A frameless solar panel, 670 x 525 x 3 mm and 1.6 kg, lies flat over a raft's drive unit and must be removable with a hand tool. This part carries one long side of it, joining the panel's underside to the upright outer face of a frame rail. Taking the point in the plane of that face level with the panel's underside, at mid-length, as datum, the face ends 3 mm down, and the frame offers two M4 threads 11 mm down and 141 mm to each side. The panel reaches 51.5 mm outward beyond the face, and someone may lean on that edge with 100 N. Sun, rain and splashed mud are constant, and 1000 pieces are made a year.

The panel has no frame and no holes, so it has to be bonded, and the joint that comes apart must be the one to the frame. An angle does both: a seat for the bond and an upright leg for two M4 screws. It is laser-cut from 1.5 mm 5052 sheet, bent once and anodised.

It is 440 mm long. The seat reaches 25 mm out and gives about 100 cm² for acrylic foam tape, against 8 N of panel weight. It points outward, under the overhang, so it shortens the lever of a hand on the edge. The model leaves no room for the tape, so the panel sits higher by the tape's thickness, about 1 mm, which does no harm.

Leaning with 100 N puts about 106 N on the seat's outer edge. Even if only 100 mm of the length carried it, the bend would see 71 MPa, well under the sheet's yield.

The upright leg is 18 mm high. Its only holes are the two for the M4 screws. Elsewhere it lies against plain sheet of the frame rail, which has no hole or thread to match, so further holes would hold nothing.

The model, in CadQuery:

```python
"""Panel rail. Here z points outward and y up; the origin lies on the frame rail's face, 22 below the panel's underside."""

import cadquery as cq

M4_CLEAR = 4.5
SHEET_T, BEND_R, SHEET_CORNER_R = 1.5, 1.5, 2
RAIL_SCREW_X = 141
PANEL_UNDER = 22
PANEL_RAIL_L, PANEL_RAIL_LEG, PANEL_RAIL_SEAT, PANEL_SCREW = 440, 18, 25, 11


def panel_rail_section():
    """The section of the bent sheet, in y and z."""
    bend = BEND_R + SHEET_T
    return (
        cq.Workplane("YZ")
        .moveTo(PANEL_UNDER - PANEL_RAIL_LEG, 0)
        .lineTo(PANEL_UNDER - bend, 0)
        .tangentArcPoint((PANEL_UNDER, bend), relative=False)
        .lineTo(PANEL_UNDER, PANEL_RAIL_SEAT)
        .lineTo(PANEL_UNDER - SHEET_T, PANEL_RAIL_SEAT)
        .lineTo(PANEL_UNDER - SHEET_T, bend)
        .tangentArcPoint((PANEL_UNDER - bend, SHEET_T), relative=False)
        .lineTo(PANEL_UNDER - PANEL_RAIL_LEG, SHEET_T)
        .close()
    )


def panel_rail_holes():
    return (
        cq.Workplane("XY")
        .center(0, PANEL_SCREW)
        .rarray(2 * RAIL_SCREW_X, 1, 2, 1)
        .circle(M4_CLEAR / 2)
    )


rail = (
    panel_rail_section()
    .extrude(PANEL_RAIL_L / 2, both=True)
    .edges("(|Y and >Z) or (|Z and <Y)")
    .fillet(SHEET_CORNER_R)
    .cut(panel_rail_holes().extrude(SHEET_T))
)

result = rail
```
